- Purpose: grip for a robot's drive wheel on shop floors, without marks or noise.
- Wheel: ABS, 60 mm in diameter and 20 wide, with a rib round its middle 1.5 mm high and 2.4 wide. 
- Rolling diameter: 70 mm, which sets the robot's speed and ride height.
- Each wheel carries 15 N in normal use and 33 N at worst. The drive pushes with up to 18 N at the tread.
- The robot often turns on the spot, which scrubs the tread sideways.
- It meets floor strips a few millimetres high.
- Side clearance: 2 mm on the inner side, 3.5 on the outer.
- 6,000 a year.

Turning on the spot would work a stretched-on ring loose, so I injection mould TPU straight onto the wheel. It bonds to ABS and wraps the rib, which holds it against sideways scrub. The drive's 18 N, spread over some 3,800 mm² of rim, hardly loads the bond.

The tread is about 5 mm deep and no wider than the wheel, so the side clearances remain. Its edges are bevelled by 1.5 mm.

Twenty-four grooves, 1.2 mm deep and about 3 wide, run across it and leave lugs about 6 mm long that can catch a strip's edge. Above the rib, some 2.3 mm of TPU remains under a groove.

The mould parts in the middle plane. Each groove is drafted by 1 degree from both sides, so the two halves pull straight off. The gate is on a lug.

The part in FreeCAD (millimetres):

```python
"""Tyre."""

import math

import FreeCAD as App
import Part
from FreeCAD import Vector

DRAFT = 1
WHEEL_D = 70
WHEEL_W = 20
HUB_D = 60
LUGS = 24
SIDES = (1, -1)


def drafted(x0, x1, y0, y1, root, tip, draft=DRAFT):
    """A rectangular patch, at its size at the root and drafted toward the tip."""
    inset = abs(tip - root) * math.tan(math.radians(draft))
    return Part.makeLoft([patch(x0, x1, y0, y1, root),
                          patch(x0 + inset, x1 - inset, y0 + inset, y1 - inset, tip)], True, True)


def patch(x0, x1, y0, y1, z):
    return Part.makePolygon([Vector(x0, y0, z), Vector(x1, y0, z), Vector(x1, y1, z),
                             Vector(x0, y1, z), Vector(x0, y0, z)])


def turned(corners, arc=360):
    """A section in (radius, height), revolved about z."""
    points = [Vector(x, 0, z) for x, z in corners]
    face = Part.Face(Part.makePolygon(points + points[:1]))
    return face.revolve(Vector(0, 0, 0), Vector(0, 0, 1), arc)


def hub_rim():
    r, h = HUB_D / 2, WHEEL_W / 2
    return [(r, -h), (r + 0.2, -1.2), (r + 1.5, -1.2), (r + 1.5, 1.2), (r + 0.2, 1.2), (r, h)]


r, h = WHEEL_D / 2, WHEEL_W / 2
tyre = turned(hub_rim() + [(r - 1.5, h), (r - 0.2, h - 1.5), (r, 0), (r - 0.2, 1.5 - h), (r - 1.5, -h)])
# The seam of the revolved faces lies in a gap between lugs
tyre = tyre.rotated(Vector(0, 0, 0), Vector(0, 0, 1), 180 / LUGS)

gaps = []
for end in SIDES:
    gap = drafted(r - 1.4, r + 3, -1.6, 1.6, end * h, 0)
    for i in range(LUGS):
        gaps.append(gap.rotated(Vector(0, 0, 0), Vector(0, 0, 1), (i + 0.5) * 360 / LUGS))

result = tyre.cut(gaps)
Part.show(result)
```
